One of two camera housings on a patrol robot's tilting head, this one (100 a year) must keep rain out. From its middle on the tilt axis (mm; x back, y towards the head, z up), a 20 mm shaft with an 18 x 1.5 O-ring in an 18.2 mm groove enters from the head, whose side lies at y 47.8 and whose 40 mm boss round the shaft stands out to y 47; a clamp on the shaft, at y 29 to 41, has M4 threads at (x, z) (-12, 20), (12, 20) and (12, -26). The front is closed at x -66 by a plate 83.0 square and 14 thick with a 2 mm O-ring in its edge and M3 threads 10.5 behind its face, two below at y ±20 and one on top; camera and leads fill the space to x 30, and a sun shade needs four M3 threads at z 47, x -38 and 34, y ±24.

A deep box with one open end suits investment casting in A356: 3 mm walls, no draft, and little metal to cut.

Only the mouth and the shaft's hole need accuracy. The mouth is milled to 83.2 mm square, 14 deep, 0.6 into each wall. That leaves 0.1 mm round the plate, keeps its O-ring evenly squeezed, and makes the shoulder on which the plate stops. A 0.8 mm chamfer leads the ring in.

The shaft's hole is 20.5 mm, which squeezes the 1.5 mm ring to 1.15, or 23%. The wall lies flat on the clamp at y 41 and ends at 44, 3 mm from the head's boss and 3.8 mm from its side. Clamp and plate screws are countersunk from outside. All ten screw holes, the shade's four included, open into the housing behind its O-rings, and round dry screws they would let rain in. So every screw goes in with medium threadlocker, which seals the shade's threads; the clamp's and the plate's six also get neutral-cure silicone sealant under their heads, as water can pass through their clearance holes without meeting a thread. Both are renewed whenever a screw has been out.

Two ribs on top, 3 mm high, lift the shade off the roof and give its screws 6 mm of thread. The outside is 88 mm square and 131 long, powder coated.

The part in OpenSCAD (millimetres):

```openscad
// Left pod.

$fn = 96;
eps = 0.01;

SIDES = [-1, 1];  // left, right
CLEAR_3 = 3.4;  // clearance holes
CLEAR_4 = 4.5;
POD = 88;
POD_X = [-66, 65];
POD_R = 9;
POD_WALL = 3;
FACE_T = 14;
FACE_SCREWS = [-20, 20];
FACE_SCREW_X = POD_X[0] + 10.5;
POD_SEAT = 83.2;  // milled in the casting's mouth, 0.6 into each wall
POD_HOLE = 20.5;
POD_LEAD_IN = 0.8;
CLAMP_BOLTS = [[-12, 20], [12, 20], [12, -26]];
RIB_Y = 24;
RIB_H = 3;
VISOR_X = [-83, 54];
VISOR_SCREWS = [for (x = [-38, 34], s = SIDES) [x, s * RIB_Y]];
POD_SEAT_R = POD_R - (POD - POD_SEAT) / 2;

// Countersink for an ISO 10642 head.
function sink(d) = 2.24 * d + 0.1;

// The room that a hole takes: it runs down from its place, with a 90 degree countersink of that diameter.
module bore(diameter, depth, sink = 0) {
    r = diameter / 2;
    mouth = sink > 0 ? [[sink / 2 + eps, eps], [r, r - sink / 2]] : [[r, eps]];
    rotate_extrude()
        polygon(concat([[0, eps]], mouth, [[r, -depth - eps], [0, -depth - eps]]));
}

// Lays a profile in YZ and extrudes it aft from the pod's mouth.
module from_mouth() {
    translate([POD_X[0], 0, 0]) rotate([90, 0, 90]) children();
}

// Hull of a round piece set at the pod's four corners.
module corners() {
    c = POD / 2 - POD_R;
    hull()
        for (y = SIDES, z = SIDES)
            translate([y * c, z * c, 0]) children();
}

// A round post with a filleted top.
module post(r, h, fillet) {
    rotate_extrude()
        polygon(concat(
            [[0, 0], [r, 0]],
            [for (i = [0:24]) let (a = i * 90 / 24)
                [r - fillet + fillet * cos(a), h - fillet + fillet * sin(a)]],
            [[0, h]]
        ));
}

// A pod as one solid, or the room inside it.
module pod_body(wall = 0) {
    from_mouth() {
        corners() post(POD_R - wall, POD_X[1] - wall - POD_X[0], 6 - wall);
        if (wall == 0)  // ribs that carry the visor
            for (s = SIDES)
                translate([s * RIB_Y, POD / 2, 0])
                    linear_extrude(VISOR_X[1] - 8 - POD_X[0])
                        rib_section();
    }
}

module rib_section() {
    top = 6 - 2 * RIB_H / tan(65);
    polygon([[-6, -RIB_H], [6, -RIB_H], [top, RIB_H], [-top, RIB_H]]);
}

module pod_seat() {
    from_mouth() {
        translate([0, 0, -eps])
            corners() cylinder(r = POD_SEAT_R, h = FACE_T + eps);
        // leads the face's O-ring in
        translate([0, 0, -eps])
            corners() cylinder(r1 = POD_SEAT_R + POD_LEAD_IN + eps, r2 = POD_SEAT_R, h = POD_LEAD_IN + eps);
    }
}

difference() {
    pod_body();
    pod_body(POD_WALL);
    pod_seat();

    // shaft
    translate([0, POD / 2, 0]) rotate([-90, 0, 0])
        bore(POD_HOLE, POD_WALL, sink = POD_HOLE + 0.8);

    // clamp; silicone under these heads and the face's keeps rain out
    for (p = CLAMP_BOLTS)
        translate([p[0], POD / 2, p[1]]) rotate([-90, 0, 0])
            bore(CLEAR_4, POD_WALL, sink = sink(4));

    // face
    for (y = FACE_SCREWS)
        translate([FACE_SCREW_X, y, -POD / 2]) rotate([180, 0, 0])
            bore(CLEAR_3, POD_WALL, sink = sink(3));
    translate([FACE_SCREW_X, 0, POD / 2])
        bore(CLEAR_3, POD_WALL, sink = sink(3));

    // visor; threadlocker seals these threads
    for (p = VISOR_SCREWS)
        translate([p[0], p[1], POD / 2 + RIB_H])
            bore(3, POD_WALL + RIB_H);
}
```
